- Keeps two 6 mm steel plates of a moving link 48.2 mm apart, so that they work as one beam.
- An M8 bolt passes through plates and spacer, and clamps them with up to 20 kN.
- The same 48.2 mm is set elsewhere in the link by a pin's shoulders and by a joint's eye, so length and squareness matter.
- The plates are 40 mm wide at this place; nothing may stand out beyond their edges.
- Two go into each link, 1200 a year in all.

This is a tube in compression between two plates. I turn it from C45 bar, drill it 8.5 mm for the M8 bolt, part it off and face it to 48.2 mm. Facing gives the length and the square ends that the link needs; sawn tube would not.

The outside is 18 mm, well inside the 40 mm plates. With 0.5 mm chamfers the end face is 17 mm across and has 170 mm² of contact. At 20 kN that is 118 MPa, which the plates bear without being dented. The chamfers also keep a burr from holding the plate off its seat.

CAD program (FreeCAD, mm):

```python
"""Link spacer."""

import FreeCAD as App
import Part
from FreeCAD import Vector

PIN_HOLE = 8.5  # for M8 in the moving parts, 0.1 over ISO 273 fine
LEAD = 0.5  # lead-in chamfers
LINK_GAP = 48.2
SPACER_D = 18

spacer = Part.makeCylinder(SPACER_D / 2, LINK_GAP)
spacer = spacer.makeChamfer(LEAD, [e for e in spacer.Edges if isinstance(e.Curve, Part.Circle)])
spacer = spacer.cut(Part.makeCylinder(PIN_HOLE / 2, LINK_GAP + 2, Vector(0, 0, -1)))

result = spacer
Part.show(result)
```
